A drone holds a football between two cradles, one on each leg, and this part fixes a cradle to its leg. The leg is a thin tube, 22 mm across, with a 4 mm hole on the ball's side at the clamp's mid-height; it must not be drilled further. A cap clamps from the other side with two 2.9 mm thread-forming screws, 17.5 mm either side of the tube's axis. The cradle's back lies on a face whose centre is 23.6 mm from the axis toward the ball and 7.6 mm below the middle of that hole, leaning 20° upward. It swivels there on an M4 screw. A ball plunger, 6 mm across and 7 mm long, sunk 0.5 mm, clicks into it 10.5 mm below that screw. At 3 g the ball loads the cradle with 7 N, 96 mm out from the face. Fifty are needed a year.

A round clamp and a face at 20° to it would take several set-ups to mill. At 50 a year I print the part in PA12 powder, where the slope costs nothing.

The body tapers from a 24 × 28 mm seat back to the tube. The ball's load gives 7 × 96 = 670 N·mm on the seat. With the cradle bearing 14 mm below the screw, the screw pulls about 48 N. It runs in an M4 heat-set insert, because the cradle may need taking off again. The insert's hole is 5.6 mm across and 8 mm deep; a 5 mm hole would be 0.6 mm too small for the usual insert. A 6.3 mm bore beside it takes the plunger with a bond line.

The clamp is 16 mm long. Its ears are 8 mm thick to give the thread-forming screws depth, with 2.3 mm pilot holes. A 3.6 mm peg stands 2 mm into the tube's hole, so the saddle can neither turn nor slide.

CAD program (CadQuery, mm):

```python
"""Cradle saddle."""

import cadquery as cq

BOND = 0.15  # bond line in a printed socket, on the radius
CLEAR = {2: 2.4, 2.5: 2.9, 3: 3.4, 4: 4.5, 5: 5.5}  # clearance holes
PILOT = 2.3
PEG_D = 3.6
PEG_H = 2
PLUNGER_D = 6
PLUNGER_L = 7
PLUNGER_SUNK = 0.5
PIVOT = (84, -82)
LEG_DOWN = 20
LEG_D = 22
BALL_HELD_Z = -240
CRADLE_Y = 113
CRADLE_T = 3.42
CRADLE_FLAT = 14
CRADLE_DETENT_R = 10.5
SADDLE_Z, CLAMP_L, CLAMP_WALL, CLAMP_GAP, EAR_T, EAR_OUT = -152, 16, 3, 1, 4, 7


def ear_x(tube):
    return tube / 2 + EAR_OUT - 0.5


def make_clamp_cap(tube, ear=EAR_T, hole=CLEAR[3]):
    """Half of a clamp, on the +y side of a tube along z."""
    half = cq.Workplane("XY", origin=(0, CLAMP_GAP / 2, 0)).box(
        60, 30, 2 * CLAMP_L, centered=(True, False, True)
    )
    holes = (
        cq.Workplane("XZ")
        .pushPoints([(-ear_x(tube), 0), (ear_x(tube), 0)])
        .circle(hole / 2)
        .extrude(10, both=True)
    )
    return (
        cq.Workplane("XY")
        .box(2 * ear_x(tube) + 8, 2 * ear + CLAMP_GAP, CLAMP_L)
        .edges("|Y")
        .fillet(3.5)
        .union(cq.Workplane("XY").circle(tube / 2 + CLAMP_WALL).extrude(CLAMP_L / 2, both=True))
        .cut(cq.Workplane("XY").circle(tube / 2).extrude(CLAMP_L, both=True))
        .intersect(half)
        .cut(holes)
    )


CRADLE_ON_LEG = cq.Location((0, 0, 0), (1, 0, 0), -LEG_DOWN) * cq.Location(
    (0, CRADLE_Y - PIVOT[0], BALL_HELD_Z - PIVOT[1])
)
CRADLE_SEAT = cq.Location((0, CRADLE_T, 0), (1, 0, 0), 90)  # on the cradle's back, +z toward the ball

seat = cq.Location((0, 0, -SADDLE_Z)) * CRADLE_ON_LEG * CRADLE_SEAT
seat_plane = cq.Plane(seat)

seat_outline = cq.Sketch().rect(LEG_D + 2, 2 * CRADLE_FLAT).vertices().fillet(4)
leg_outline = cq.Sketch().rect(LEG_D - 2, 2 * CLAMP_L + 2).vertices().fillet(4)

peg = cq.Workplane("XZ", origin=(0, -LEG_D / 2, 0)).circle(PEG_D / 2).extrude(PEG_H, both=True)
screw_socket = cq.Workplane(seat_plane).circle(2.8).extrude(-8)  # for an M4 heat-set insert
plunger_socket = (
    cq.Workplane(seat_plane)
    .center(0, -CRADLE_DETENT_R)
    .circle(PLUNGER_D / 2 + BOND)
    .extrude(-(PLUNGER_SUNK + PLUNGER_L))
)

result = (
    cq.Workplane("XY")
    .placeSketch(
        seat_outline.moved(seat * cq.Location((0, -3, 0))),
        leg_outline.moved(cq.Location((0, -8, -9), (1, 0, 0), 90)),
    )
    .loft()
    .union(make_clamp_cap(LEG_D, 2 * EAR_T, PILOT).rotate((0, 0, 0), (0, 0, 1), 180))
    .cut(cq.Workplane("XY").circle(LEG_D / 2).extrude(30, both=True))
    .union(peg)
    .cut(screw_socket)
    .cut(plunger_socket)
)
```
